- Floor of a delivery robot's base, joining running gear, battery and frame. Datum: midway between the drive wheels; x left, y rearward, z from the ground. Top face: z 34.
- Surrounding covers leave ±209 by ±240, corner radii about 65. The side covers' props end at (±208.6, 95), z 33: this plate's edge must stop them before a knock presses a cover onto the tyre.
- M6 frame screws: (±140, 78), (±135, 40), (±115 and ±155, −80). Pressed 6 mm pins: (±135, −61 and −99).
- Castor brackets: M6, 160 x 22 pattern about (±135, 158), its long side running 45° inward to the rear.
- M4: rail (±35, 212); lidar (±46, −175 and −215); battery straps, from below (±64, ±60); skirt (±18, −222), (±202, −94).
- Dock block: 3.5 mm screws (±51, 180); live studs (±24, 180).
- Rocking tyres, 165 x 45, at (±205, 0). Castors sweep radius 53 about (±135, 158) and, rocking, (±135, −173).
- Clamp screws above (±135 and ±155, ±16) need access.
- 300 N at each y −80 mount, 150 N per rear castor. 2,000 a year.

Everything meets this piece at one level, so it stays flat: 4 mm S235, laser-cut and powder coated. A change of hole pattern then needs no tool. Steel of this thickness holds M4 threads, so rail, lidar seat and skirt need no nuts. The strap holes are clear, because those screws pass up from below. Only the four pin holes are reamed, since they place the wheels. Plugs keep the powder out of them and out of the M4 threads.

The outline keeps about 1 mm from the covers, and 0.6 mm from the side covers' props. The wheel bays start at x 177, which leaves 5.5 mm beside the tyre, and are 156 long for the rocking. A shorter hatch runs inward from each to reach the clamp screws.

The castor wells have a radius of 56, about 3 mm more than the sweep. The front ones are 10 mm longer, because those castors also rock. They reach the plate's edge, so each opens through it with a 74 mm mouth and leaves no sliver. A 78 x 30 opening keeps the live dock studs away from the steel.

The model, in build123d:

```python
"""Bottom plate."""

from build123d import *

SEAM = 1
SEAM_X = 215  # where the base's covers meet the side covers
BLACK_X = SEAM_X - SEAM / 2
TAPPING_CLEAR = 3.9
BOW_R = 1500
SKIRT_PLANS = [(27, 212, 243, 243, 72, 66), (147.5, BLACK_X, 247, 247, 66, 66)]
SKIRT_SCREWS = [(18, -222), (-18, -222), (202, -94), (-202, -94)]
REAR_SEAT_Y = 228
PLATE_Z = 30
PLATE_T = 4
FLOOR_Z = PLATE_Z + PLATE_T
PLATE_INSET = 4
CLEAR = {3: 3.4, 4: 4.5, 5: 5.5, 6: 6.6}  # ISO 273 medium
POST_AT = (140, 78)
PIN_D = 6
PIN_PRESS = 0.02
RAIL_PITCH = 70
RAIL_HOLE = 16
CARRIER_X = 135
YOKE_SCREW_Y, YOKE_SCREW_PITCH, YOKE_PIN_PITCH = -80, 40, 38
GUIDE_Y = 40
WHEEL_BAY = (177, 156)
CLAMP_HATCH = (126, 48)
FRONT_CASTOR_Y, REAR_CASTOR_Y, CASTOR_WELL_R, CASTOR_SWING, HAT_ANGLE = -173, 158, 56, 10, 45
WELL_MOUTH_X, WELL_MOUTH_W = 145, 74  # the front wells open through the plate's edge
HAT_PITCH = (160, 22)
STRAP_PITCH = 120
STRAP_SCREW_X = 64
LIDAR_Y = -195
SEAT_PITCH = (92, 40)
DOCK_Y = 180
DOCK_CONTACT = (36, 30, 2)
DOCK_PITCH = 48
DOCK_SCREW_PITCH = 102
SIDES = (1, -1)  # left, right
CORNERS = [(sx, sy) for sy in (-1, 1) for sx in SIDES]


def grid(pitch_x, pitch_y, x=0, y=0):
    return list(dict.fromkeys((x + sx * pitch_x / 2, y + sy * pitch_y / 2) for sx, sy in CORNERS))


def spot(place, *point):
    return (place * Pos(*point)).position


def plan_spots(places, points):
    return [tuple(spot(place, *p))[:2] for place in places for p in points]


HATS = [Pos(side * CARRIER_X, REAR_CASTOR_Y, FLOOR_Z) * Rot(0, 0, -side * HAT_ANGLE) for side in SIDES]
POSTS = grid(2 * POST_AT[0], 0, 0, POST_AT[1])
GUIDES = grid(2 * CARRIER_X, 0, 0, GUIDE_Y)
YOKES = [Pos(side * CARRIER_X, 0, FLOOR_Z) for side in SIDES]
YOKE_THREADS, YOKE_PINS = grid(YOKE_SCREW_PITCH, 0, 0, YOKE_SCREW_Y), grid(0, YOKE_PIN_PITCH, 0, YOKE_SCREW_Y)
YOKE_SCREWS, YOKE_DOWELS = plan_spots(YOKES, YOKE_THREADS), plan_spots(YOKES, YOKE_PINS)
DOCK_SCREWS = grid(DOCK_SCREW_PITCH, 0, 0, DOCK_Y)
RAIL_FEET = grid(RAIL_PITCH, 0, 0, REAR_SEAT_Y - RAIL_HOLE)
STRAP_FEET = grid(2 * STRAP_SCREW_X, STRAP_PITCH)


def plan(z, half, front, rear, front_r, rear_r, inset=0):
    """The base from above: straight sides, bowed ends, round corners."""
    with BuildSketch() as outline:
        Rectangle(2 * (half - inset), 2 * (front + rear))
        for y in (BOW_R - front, rear - BOW_R):
            with Locations((0, y)):
                Circle(BOW_R - inset, mode=Mode.INTERSECT)
        fillet([v for v in outline.vertices() if v.Y < 0], front_r - inset)
        fillet([v for v in outline.vertices() if v.Y > 0], rear_r - inset)
    return outline.sketch.face()


def bore(d, points, plane=Plane.XY, depth=1200):
    """Holes square to the plane, through all or to that depth on both sides of it."""
    return [Solid.make_cylinder(d / 2, 2 * depth, Plane(plane.from_local_coords((u, v, -depth)), z_dir=plane.z_dir)) for u, v in points]


with BuildPart() as plate:
    with BuildSketch(Plane.XY.offset(PLATE_Z)):
        add(plan(*SKIRT_PLANS[0], PLATE_INSET))
        for x, length in (WHEEL_BAY, CLAMP_HATCH):
            with Locations(*grid(2 * x + 100, 0)):
                RectangleRounded(100, length, 6, mode=Mode.SUBTRACT)
        with Locations(*grid(2 * CARRIER_X, 0, 0, REAR_CASTOR_Y)):
            Circle(CASTOR_WELL_R, mode=Mode.SUBTRACT)
        with Locations(*grid(2 * CARRIER_X, 0, 0, FRONT_CASTOR_Y)):
            SlotCenterToCenter(CASTOR_SWING, 2 * CASTOR_WELL_R, rotation=90, mode=Mode.SUBTRACT)
        with Locations(*grid(2 * WELL_MOUTH_X, 0, 0, FRONT_CASTOR_Y - CASTOR_WELL_R)):
            Rectangle(WELL_MOUTH_W, 2 * CASTOR_WELL_R, mode=Mode.SUBTRACT)
        with Locations((0, DOCK_Y)):
            RectangleRounded(DOCK_PITCH + 30, DOCK_CONTACT[1], 6, mode=Mode.SUBTRACT)
    extrude(amount=PLATE_T)
    add(bore(CLEAR[6], POSTS + GUIDES + YOKE_SCREWS + plan_spots(HATS, grid(*HAT_PITCH))) + bore(PIN_D - PIN_PRESS, YOKE_DOWELS), mode=Mode.SUBTRACT)
    add(bore(4, SKIRT_SCREWS + RAIL_FEET + grid(*SEAT_PITCH, 0, LIDAR_Y)) + bore(CLEAR[4], STRAP_FEET) + bore(TAPPING_CLEAR, DOCK_SCREWS), mode=Mode.SUBTRACT)

result = plate.part
```
